- Joins three bought carbon blades to a drone motor and sets their angles; uneven spacing shakes the camera.
- Motor face: 18 mm seat, 4 mm shaft standing 5 mm proud, two M3 threads 12 mm apart across the axis.
- Blades at 120°. Each root is 4 mm thick and 14 wide, with its heel at radius 20. A tang 7.96 wide reaches in to radius 10; the two corners of its tip are chamfered 1.25 mm. A steel bush for an M3 bolt sits at radius 24.
- A flat plate covers the roots from above; the blade bolts and the motor screws pass through it.
- Speed 6,600 rpm. Each blade weighs 11 g and pulls outward with about 500 N. Torque is up to 0.8 N m.
- Needed: 240 a year.

Blade spacing decides most of this part, so all three seats are milled in one clamping with the pilot bore and bolt holes. Each tang lies in an 8 mm slot. With 0.04 mm of play over about 8 mm of guided length, a blade can stand at most 0.3° out. The slot leaves 0.5 mm at the tang's tip, and the boss stops 0.5 mm short of the heel, so only the bolt sets the radius.

A three-armed floor 3 mm thick lies under the roots. The boss rises 4 mm more, level with their tops, so the cover plate clamps metal to metal. At the bolt an arm has (11 − 3.3) × 3 = 23 mm² of section; 500 N makes 22 MPa of plain tension there. Without the plate's help the pull, at the root's mid-height, would act 3.5 mm above the middle of the floor and bend the arm too: 500 × 3.5 / (7.7 × 3² / 6) = 152 MPa, so 173 MPa in all. 7075-T6 yields at about 500 MPa, so the arm holds even then.

The two motor screws carry 67 N each at full torque. I use 7075 because the slots leave cheeks only 1.5 mm thick beside each tang.

CAD program (CadQuery, mm):

```python
"""Propeller hub."""

from math import cos, hypot, radians, sin
import cadquery as cq

CLEAR = {2.5: 2.8, 3: 3.3, 4: 4.4}
MOTOR_SHAFT = 4
MOTOR_PROP_X = 6
BLADE_BOLT_R, ROOT_W, ROOT_T = 24, 14, 4
TANG_W = 8
TANG_END = 10
ROOT_HEEL = 20
TANG_ROOM, TANG_CORNER = 0.5, 1.75  # at both ends of the tang, so that only the bolt sets the radius
PROP_HUB_T = 3
PROP_ARM_W = 11
PROP_CORE_D = 26
PROP_BLEND = 5


def polar(r, angle, across=0):
    """A point at that radius and angle, set off sideways by across."""
    a = radians(angle)
    return (r * cos(a) - across * sin(a), r * sin(a) + across * cos(a))


BLADE_ANGLES = (0, 120, 240)
BLADE_BOLTS = [polar(BLADE_BOLT_R, a) for a in BLADE_ANGLES]
PROP_SCREWS = [(MOTOR_PROP_X, 0), (-MOTOR_PROP_X, 0)]


def at_radius(edge, r):
    c = edge.Center()
    return abs(hypot(c.x, c.y) - r) < 0.01


def prop_star(height):
    star = cq.Workplane("XY").circle(PROP_CORE_D / 2).extrude(height)
    arm = (
        cq.Workplane("XY")
        .center(BLADE_BOLT_R / 2, 0)
        .slot2D(BLADE_BOLT_R + PROP_ARM_W, PROP_ARM_W)
        .extrude(height)
    )
    for angle in BLADE_ANGLES:
        star = star.union(arm.rotate((0, 0, 0), (0, 0, 1), angle))
    star = star.edges("|Z").filter(lambda e: at_radius(e, PROP_CORE_D / 2)).fillet(PROP_BLEND)
    holes = cq.Workplane("XY").pushPoints(BLADE_BOLTS + PROP_SCREWS).circle(CLEAR[3] / 2).extrude(height)
    return star.cut(holes)


def root_room():
    """The room for one root: all beyond its heel, and the slot for its tang."""
    heel = (
        cq.Workplane("XY", origin=(ROOT_HEEL - TANG_ROOM, 0, PROP_HUB_T))
        .box(BLADE_BOLT_R, 2 * ROOT_W, ROOT_T, centered=(False, True, False))
    )
    tang_slot = (
        cq.Workplane("XY", origin=(TANG_END - TANG_ROOM, 0, PROP_HUB_T))
        .box(BLADE_BOLT_R - TANG_END, TANG_W, ROOT_T, centered=(False, True, False))
        .edges("|Z")
        .fillet(TANG_CORNER)
    )
    return heel.union(tang_slot)


hub = prop_star(PROP_HUB_T + ROOT_T)
room = root_room()
for angle in BLADE_ANGLES:
    hub = hub.cut(room.rotate((0, 0, 0), (0, 0, 1), angle))
hub = hub.cut(cq.Workplane("XY").circle(MOTOR_SHAFT / 2).extrude(PROP_HUB_T + ROOT_T))

result = hub
```
